- **Job:** the middle casing of a small servo motor. It holds the stator against 3.05 N m, carries about 75 W away from it and joins two end shields.
- **Datum:** rear end face, on the axis; lengths run forward.
- **Stator core:** steel, 57.1 mm outside, from 7 to 53 mm. It enters from the rear and needs a stop at its front face.
- **Shields:** their faces are 56.5 mm apart. Spigots 3 mm long enter both ends, 56.95 mm across at the rear and 55.95 mm in front. Each has 1 mm O-ring cord on a groove floor of 55.4 and 54.4 mm.
- **Tie screws:** four M3 at (±17.2, ±27) run right through.
- **Keep clear:** 5 mm circles at (±23.57, ±23.57), for a hex key.
- **Room:** 68 mm wide. A cable hood seals flat on top, at 30 mm.
- **Surroundings:** IP65, air at 40 °C, casing up to 112 °C.
- **Number:** 20,000 a year.

One section serves the whole length, so I cut the housing from 6063-T6 extrusion, which conducts heat well. The outline is a 60 mm square with fluted corners. The flutes leave 3.0 mm round each hex key's axis, and the lobes between them hold the tie screws.

The bore is 57 mm, 0.1 mm under the core, so the housing is shrunk on. Hoop stress averages up to 70,000 x 0.1/57 = 123 MPa. But the pull is nearly the same all round, and the wall is not: its harmonic mean is 2.6 mm, its thinnest 1.5 mm. There the stress could reach 123 x 2.6/1.5 = 213 MPa. 6063-T6 is only sure to bear 170 MPa, so the thin walls may yield a little and give up a fifth of the fit, 0.02 mm. At 112 °C aluminium outgrows steel by 0.06 mm. The remaining 0.02 mm still holds about 30 N m through the thinnest wall, ten times the need.

The last 3.5 mm in front narrow to 56 mm, which forms the stator's stop and the front spigot's seat. Both diameters are bored in one chucking, so the shields line up. Flared mouths lead the O-rings in, and the bores squeeze their cord by a fifth.

The tie holes are 3.3 mm, drilled from both ends because they are 17 diameters long. They leave 0.85 mm to the flute.

The model, in build123d:

```python
"""Housing."""

from build123d import *

HOUSING_X = -35.5
SHIELD_X = -92
HOUSING_L = HOUSING_X - SHIELD_X
BODY_W, BODY_FLAT, BODY_FLUTE_R, EDGE_R = 60, 39.4, 6, 1.5
TIE_X = 17.2
TIE_Y = 27
TIE_HOLE_D = 3.3
FRONT_SEAT_D = 56
STATOR_SEAT_D = 57
SEAT_L = 3.5


def corners(x, y):
    return [(x, y), (-x, y), (-x, -y), (x, -y)]


def outline(points, plane=Plane.XY):
    """A closed outline; a third number rounds that corner."""
    with BuildSketch(plane) as sketch:
        with BuildLine():
            Polyline(*[p[:2] for p in points], close=True)
        make_face()
        for x, y, radius in (p for p in points if len(p) == 3):
            fillet(sketch.vertices().sort_by_distance((x, y, 0))[0], radius)
    return sketch.sketch


def four_ways(quarter):
    """The corners of one quadrant, mirrored about both axes."""
    half = quarter + [(-x, y, *r) for x, y, *r in reversed(quarter) if x]
    return half + [(-x, -y, *r) for x, y, *r in half]


def body_outline(z=0):
    half, flat = BODY_W / 2, BODY_FLAT / 2
    return outline(four_ways([(half, flat, EDGE_R), (flat, flat, BODY_FLUTE_R), (flat, half, EDGE_R)]), Plane.XY.offset(z))


HOUSING_BORE = [(STATOR_SEAT_D / 2 + 0.3, 0), (STATOR_SEAT_D / 2, 0.6), (STATOR_SEAT_D / 2, HOUSING_L - SEAT_L),
                (FRONT_SEAT_D / 2, HOUSING_L - SEAT_L), (FRONT_SEAT_D / 2, HOUSING_L - 0.6), (FRONT_SEAT_D / 2 + 0.3, HOUSING_L)]

with BuildPart() as housing:
    extrude(body_outline(), HOUSING_L)
    revolve(outline([(0, 0), *HOUSING_BORE, (0, HOUSING_L)], Plane.XZ), Axis.Z, mode=Mode.SUBTRACT)
    with Locations(*corners(TIE_X, TIE_Y)):
        Hole(TIE_HOLE_D / 2)

result = housing.part
```
